- Carries drive from a belt pulley to a mitre gear inside a robot's wrist. Z runs along the shaft from the point where the gears' axes cross.
- Gear: bore 10 mm, back face at Z 28, key 3 x 3 x 10. The mating gear's shaft, also 10 mm, ends 13 mm from the datum on its own axis.
- Two ball bearings, 10 x 22 x 6 mm, at the ends of a housing from Z 28 to 55, with a spacer between their inner rings. Only the inner rings are pressed.
- Pulley: bore 14 mm, from Z 59 to 80, key 5 x 5 x 16.
- Load: 0.64 N m, and 100 N of belt pull at Z 73. Speed about 4,500 rpm.
- Runs beside grease. 300 a year.

The bores of gear, bearings and pulley set the diameters, and C45 is ample for the load. The shaft is turned from both ends in a collet. Its two key seats face the same way, so they are milled in one set-up.

It runs from Z 13 to 80. Starting at 13 keeps it clear of the mating shaft. The gear's seat is 9.96 mm, so the gear slides on. The bearing seat is 10.005 mm for a light press. At Z 55 the shaft steps up to the pulley's 14 mm, and that shoulder stops the outer bearing. Both bearings and the spacer therefore go on from the gear's end.

The belt pulls 21 mm beyond the middle of the outer bearing: 2.1 N m on a 10 mm section is about 21 MPa. Torsion at the gear's key seat, taken as 8.2 mm round, is 6 MPa.

CAD program (OpenSCAD, mm):

```openscad
// Cross shaft.

$fn = 96;

LEAD = 0.5;
FIT = 0.04;
SHAFT_PRESS = 0.01;
BELT_FLOOR = 53;
SHAFT_BEARING = 10;
TRUNNION_END = 55;
MITRE_BACK = 28;
SMALL_SHAFT = 14;
SMALL_REACH = 27;

// DIN 6885 A: side, length and depth of the way in the shaft
PULLEY_KEY = [5, 16, 3];
MITRE_KEY = [3, 10, 1.8];

SHAFT_R = (SHAFT_BEARING + SHAFT_PRESS / 2) / 2;
GEAR_SEAT_R = (SHAFT_BEARING - FIT) / 2;
PULLEY_SEAT_R = (SMALL_SHAFT - FIT) / 2;
SHAFT_FROM = 13;
SHAFT_END = BELT_FLOOR + SMALL_REACH;

// (radius, height) points
CROSS_SHAFT = [
    [0, SHAFT_FROM],
    [GEAR_SEAT_R - LEAD, SHAFT_FROM],
    [GEAR_SEAT_R, SHAFT_FROM + LEAD],
    [GEAR_SEAT_R, MITRE_BACK],
    [SHAFT_R, MITRE_BACK + LEAD],
    [SHAFT_R, TRUNNION_END],
    [6.5, TRUNNION_END],
    [PULLEY_SEAT_R, TRUNNION_END + 1],
    [PULLEY_SEAT_R, SHAFT_END - LEAD],
    [PULLEY_SEAT_R - LEAD, SHAFT_END],
    [0, SHAFT_END]
];

// A round-ended key lying along z, its floor at x = 0.
module key_solid(side, length) {
    r = side / 2;
    rotate([90, 0, 90])
        linear_extrude(side)
            hull()
                for (v = [r, length - r])
                    translate([0, v]) circle(r);
}

module key_seat(shaft, end, key) {
    side = key[0];
    length = key[1];
    sunk = key[2];
    translate([shaft / 2 - sunk, 0, end - length - 2])
        key_solid(side, length);
}

difference() {
    rotate_extrude() polygon(CROSS_SHAFT);
    key_seat(SHAFT_BEARING, MITRE_BACK - 1, MITRE_KEY);
    key_seat(SMALL_SHAFT, SHAFT_END, PULLEY_KEY);
}
```
